In a robot vacuum, air rises through a filter cassette that is lowered into a well, and this part stops dusty air from slipping past it. At the height of the seal the well measures 110.2 x 54.5 mm, with corners of about 5 mm radius. The cassette's body is 104.2 x 48.5 mm with 2.1 mm corners. Near its top a flange of 106.8 x 51.1 mm stands out, and the seal belongs against the flange's underside. The owner lifts the cassette out by hand for cleaning, so the seal must slide in and out easily many times. 50,000 a year.

I want a wiper, not a squeezed seal, because the cassette is pushed in by a fingertip. A flat ring of nitrile rubber, 0.5 mm thick, is soft enough to bend at the edge, and it can be cut from sheet, with no mould. Outside it measures 110.8 x 55.1 mm, so its edge overlaps the well by 0.3 mm on every side. The border is 3.3 mm wide, which makes the opening 104.2 x 48.5 mm: it slips over the cassette's body and centres itself there. The inner 1.3 mm is glued under the flange, and the outer 2 mm stays free to flex. The outer corners have a 5.4 mm radius, so the overlap carries on round them. How much leaks under full suction has to be tested.

The model, in build123d:

```python
"""Filter gasket."""

from build123d import *

BIN_HALF = 96
BIN_FRONT = -45.5
BIN_WALL = 2.2
PARTITION_X = -37
HATCH_X = (PARTITION_X + 1, BIN_HALF - BIN_WALL)
HATCH_Y = (-102, BIN_FRONT - BIN_WALL)
HATCH_R = 5
FILTER_END = 74
FILTER_GASKET = FILTER_END - HATCH_X[0] + 0.8, HATCH_Y[1] - HATCH_Y[0] + 0.8, 0.5, 3.3, HATCH_R + 0.4  # its free edge wipes the well


def sheet(w, h, t, border=0, r=2):
    with BuildPart() as piece:
        with BuildSketch():
            RectangleRounded(w, h, r)
            if border:
                RectangleRounded(w - 2 * border, h - 2 * border, max(r - border, 2), mode=Mode.SUBTRACT)
        extrude(amount=t)
    return piece.part


result = sheet(*FILTER_GASKET)
```
